Two toothed rings on a steel drum drive a robot's rubber track; this is one of them. Our router cuts aluminium and plastics, not steel.

- Drum: 273 mm outside. Its flange, 316 mm in diameter, has eight M8 threads on a 296 mm circle. The flange's face is the datum.
- Lugs on the track's inside: 60 mm pitch, measured 6 mm outside the running face; 46 mm long at the foot, 29 mm high, with arched flanks. They stand between 9 and 31 mm from the datum.
- One turn moves 1,440 mm of track.
- The ring must also keep the lugs from drifting toward the drum's middle.
- Peak pull: 5.2 kN, at worst on one tooth, near the lug's foot.
- Mud and grit throughout.
- Make 96 a year.

1,440 mm a turn at 60 mm pitch means 24 teeth, and a running radius of 223.2 mm once the 6 mm to the pitch line is taken off. With steel ruled out for the router, I choose 7075-T6 plate, hard anodised against grit.

The ring is 30 mm thick. Its first 7 mm is a full disc that closes the gaps on the inner side. It stands 2 mm from the lugs and guides them.

The gaps are about 50 mm wide at the mouth, for a 46 mm lug, and 35 mm deep, which leaves 6 mm under the lug for mud. Their roots are round, R16, and the flanks open at 22 degrees.

With all 5.2 kN on one tooth, 15 mm above a section 18.9 mm thick and 23 mm wide, bending is about 57 MPa, low for 7075. The necks beside the holes below see more, and need a test.

Sixteen holes on a 340 mm circle lighten the ring and leave 6 mm of metal below the gaps. The 273.6 mm bore slips over the drum.

The part in FreeCAD (millimetres):

```python
"""Sprocket ring."""

import math
import FreeCAD as App
import Part
from FreeCAD import Vector

CARCASS = 12
PITCH = 60
TEETH = 24
SPROCKET_R = TEETH * PITCH / (2 * math.pi) - CARCASS / 2
RING_T = 30
GUIDE_WALL = 7  # closes a ring's pockets toward the middle, and guides the lugs sideways
POCKET_DEPTH, POCKET_R, POCKET_ANGLE, TOOTH_TIP_R = 35, 16, 22, 4
RING_HOLE_PCD, RING_HOLE_GROUPS, RING_HOLE_STEP, RING_HOLE_DS = 340, 4, 22.5, (40, 24, 24, 24)  # in each quarter a large hole under a tooth, and three small ones
DRUM_D = 273
DRUM_PCD, DRUM_SCREWS, RING_PLAY = 296, 8, 0.6
CLEAR = {3: 3.4, 4: 4.5, 5: 5.5, 6: 6.6, 8: 9, 10: 11, 12: 13.5, 16: 17.5, 20: 22}  # ISO 273
Z = Vector(0, 0, 1)


def polar(radius, angle, centre=(0, 0)):
    return centre[0] + radius * math.cos(math.radians(angle)), centre[1] + radius * math.sin(math.radians(angle))


def circle_of(pcd, count, phase=0, centre=(0, 0)):
    return [polar(pcd / 2, phase + k * 360 / count, centre) for k in range(count)]


def lug_pocket():
    """The gap between two teeth of the sprocket, on the x axis: a round root, and straight flanks that open outward."""
    root = Vector(SPROCKET_R - POCKET_DEPTH + POCKET_R, 0, 0)
    apex = root.x - POCKET_R / math.sin(math.radians(POCKET_ANGLE))
    along = Vector(*polar(1, POCKET_ANGLE), 0)
    normal = Vector(*polar(1, POCKET_ANGLE + 90), 0)  # from the upper flank into its tooth

    # the rounded tooth tip touches the flank and the outer circle
    tip_r = SPROCKET_R - TOOTH_TIP_R
    offset = TOOTH_TIP_R - apex * math.sin(math.radians(POCKET_ANGLE))
    tip = along * math.sqrt(tip_r**2 - offset**2) + normal * offset
    outward = tip * (1 / tip_r)
    corner = outward - normal
    corner.normalize()

    root_end = root + normal * POCKET_R
    flank_end = tip - normal * TOOTH_TIP_R
    tip_mid = tip + corner * TOOTH_TIP_R
    tip_end = outward * SPROCKET_R

    def low(p):
        return Vector(p.x, -p.y, p.z)

    curves = [
        Part.Arc(low(root_end), Vector(SPROCKET_R - POCKET_DEPTH, 0, 0), root_end),
        Part.LineSegment(root_end, flank_end),
        Part.Arc(flank_end, tip_mid, tip_end),
        Part.Arc(tip_end, Vector(SPROCKET_R, 0, 0), low(tip_end)),
        Part.Arc(low(tip_end), low(tip_mid), low(flank_end)),
        Part.LineSegment(low(flank_end), low(root_end)),
    ]
    pocket = Part.Face(Part.Wire([c.toShape() for c in curves]))
    return pocket.translated(Z * GUIDE_WALL).extrude(Z * (RING_T - GUIDE_WALL))


RING_HOLES = [(circle_of(RING_HOLE_PCD, RING_HOLE_GROUPS, k * RING_HOLE_STEP), d) for k, d in enumerate(RING_HOLE_DS, 1)]

# turned by half a tooth, so that the cylinder's seam lies on a tooth
ring = Part.makeCylinder(SPROCKET_R, RING_T).rotated(Vector(0, 0, 0), Z, 180 / TEETH)
pocket = lug_pocket()
ring = ring.cut([pocket.rotated(Vector(0, 0, 0), Z, k * 360 / TEETH) for k in range(TEETH)])

holes = [Part.makeCylinder((DRUM_D + RING_PLAY) / 2, RING_T + 2, Vector(0, 0, -1))]
for places, d in (*RING_HOLES, (circle_of(DRUM_PCD, DRUM_SCREWS), CLEAR[8])):
    for x, y in places:
        holes.append(Part.makeCylinder(d / 2, RING_T + 2, Vector(x, y, -1)))

result = ring.cut(holes)
Part.show(result)
```
